Inside the outlet of a granule spreader, a stainless plate with three fingers is shaken to keep seed flowing. This hub connects that plate to the crank that shakes it.

Datum: the crank pin's axis, at the underside of its bearing. The bearing is sealed, 8 x 19 x 6 mm, and its outer ring belongs in this part. The 2 mm plate lies on top, with three 3.4 mm holes on a 26 mm circle, 120° apart; its fingers turn down 32 mm from the axis. A fixed housing ends 1 mm below the datum. The crank has 2 mm of throw at 1100 rpm. The hub circles without turning and takes about 50 N sideways. It runs among seed and fertiliser, and is washed out between crops. One per machine, 3,000 a year.

A ring with a bearing seat is lathe work, and 6061 keeps the shaken mass low. Anodising protects it from fertiliser.

The seat is bored to 18.99 mm and 6 mm deep from below, for a light press on the 19 mm bearing. Above it, 1 mm of metal closes in to 16.6 mm and stops the outer ring without touching the inner one. That makes the hub 7 mm high. Its underside is flush with the bearing, so the 1 mm over the housing stays free.

Three M3 threads go right through on the 26 mm circle. They leave 2 mm of wall toward the bearing, and a 32 mm outside diameter leaves 1.5 mm beyond them. An M3 x 8 screw through the 2 mm plate gets 6 mm of thread and ends 1 mm short of the underside, so it can't reach the housing. The seat is bored before parting off; the threads follow in a jig.

The part in CadQuery (millimetres):

```python
"""Agitator hub."""

import math
import cadquery as cq

BEARING_PRESS = 0.02
WINDOWS_AT = (30, 150, 270)
BEARING_698 = (8, 19, 6)
AGITATOR_HUB_D = 32
AGITATOR_HUB_H = 7
AGITATOR_PCD = 26


def polar(radius, degrees):
    return radius * math.cos(math.radians(degrees)), radius * math.sin(math.radians(degrees))


AGITATOR_SEAT_R = (BEARING_698[1] - BEARING_PRESS / 2) / 2
AGITATOR_BORE = [
    (AGITATOR_SEAT_R + 0.4, 0),
    (AGITATOR_SEAT_R, 0.4),
    (AGITATOR_SEAT_R, BEARING_698[2]),
    (AGITATOR_SEAT_R - 1.2, BEARING_698[2]),
    (AGITATOR_SEAT_R - 1.2, AGITATOR_HUB_H),
]
AGITATOR_HOLES = [polar(AGITATOR_PCD / 2, turn) for turn in WINDOWS_AT]


def make_agitator_hub():
    return (
        cq.Workplane("XZ")
        .polyline([*AGITATOR_BORE, (AGITATOR_HUB_D / 2, AGITATOR_HUB_H), (AGITATOR_HUB_D / 2, 0)])
        .close()
        .revolve(360, (0, 0, 0), (0, 1, 0))
        .faces(">Z")
        .workplane(origin=(0, 0, AGITATOR_HUB_H))
        .pushPoints(AGITATOR_HOLES)
        .hole(3)
    )


result = make_agitator_hub()
```
